At the right end of a printer's moving gantry, two belts return round idlers, and this part holds them. x is from the machine's middle, z from the belt wheels' axis. It fixes to an aluminium end block, x 166 to 208, whose side faces are 70 mm apart and have M4 threads at x 184 and 202, z −8. The idlers, 30.5 mm across their flanges, turn on a cross axle at x 230; with its hubs it is 70 mm long and held by an M5 screw at each end. It must shift 3 mm either way in x to tension the belts, pulled by a strip that bears on your part's outer end. The belts pull 120 N together. A lifting screw, 8 mm across, passes upright at x 197. A cover limits you to x 253. 600 a year.

The axle needs support at both ends, and the belts must lie between, so this is a U: two legs joined by a roof. I cut it by laser from 2 mm stainless 304 and bend it twice.

The legs are 70 mm apart inside and lie flat on the end block, with two 4.5 mm holes each. The belts pull 8 mm above those screws: 60 N x 8 mm = 480 N mm on a leg 25 mm high, about 2 MPa in bending.

Slots 5.3 mm high let the axle's M5 screws travel 3.5 mm either way from x 230. The legs end square at x 251.5, where the tension strip bears.

The roof runs only from x 216 outward, so the lifting screw passes free. Its underside is at z 18, which clears the idlers' flanges by 2.7 mm. It keeps the legs parallel when the axle is loosened for tensioning.

CAD program (OpenSCAD, mm):

```openscad
// Idler bracket.

$fn = 96;

CLEAR_4 = 4.5;  // clearance hole
SIDES = [1, -1];
STEEL = 2;
X_PULLEY_X = 230;
END_X = 166;
END_Y = 35;
END_SCREWS = [184, 202];
END_SCREW_Z = -8;
BRACKET_END = 251.5;
BRACKET_Z = [-14, 11];
IDLER_ROOF = 20;
shoulder = 216;
eps = 0.01;

// One leg of a gantry bracket, from its inner end to where the roof's bend begins.
module bracket_leg(start, shoulder, roof) {
    low = BRACKET_Z[0];
    high = BRACKET_Z[1];
    top = roof - 2 * STEEL;
    r = 2;
    difference() {
        union() {
            // rounded inner end
            hull() {
                for (z = [low + r, high - r])
                    translate([start + r, z]) circle(r);
                translate([start + r, low]) square([r, high - low]);
            }
            // the rest, with a fillet below the shoulder
            offset(r = -6) offset(delta = 6)
                polygon([
                    [start + r, low],
                    [BRACKET_END, low],
                    [BRACKET_END, top],
                    [shoulder, top],
                    [shoulder - (top - high) * 0.6, high],
                    [start + r, high]
                ]);
        }
        for (x = END_SCREWS)
            translate([x, END_SCREW_Z]) circle(d = CLEAR_4);
    }
}

// The section of the roof, with its bends and a lap into the legs.
module bracket_roof(roof) {
    outer = END_Y + STEEL;
    bend = 2 * STEEL;  // outer radius
    drop = roof - 2 * bend;
    difference() {
        hull() {
            for (j = SIDES)
                translate([j * (outer - bend), roof - bend]) circle(bend);
            translate([-outer, drop]) square([2 * outer, 1]);
        }
        hull() {
            for (j = SIDES)
                translate([j * (outer - bend), roof - bend]) circle(bend - STEEL);
            translate([-END_Y, drop - eps]) square([2 * END_Y, 1]);
        }
    }
}

module idler_bracket() {
    difference() {
        union() {
            translate([shoulder, 0, 0])
                rotate([90, 0, 90])
                    linear_extrude(BRACKET_END - shoulder)
                        bracket_roof(IDLER_ROOF);
            for (j = SIDES)
                translate([0, j * (END_Y + STEEL / 2), 0])
                    rotate([90, 0, 0])
                        linear_extrude(STEEL, center = true)
                            bracket_leg(END_X, shoulder, IDLER_ROOF);
        }
        // slot for the idler's screw
        hull()
            for (j = SIDES)
                translate([X_PULLEY_X + j * 7 / 2, 0, 0])
                    rotate([90, 0, 0])
                        cylinder(d = 5.3, h = 100, center = true);
    }
}

idler_bracket();
```
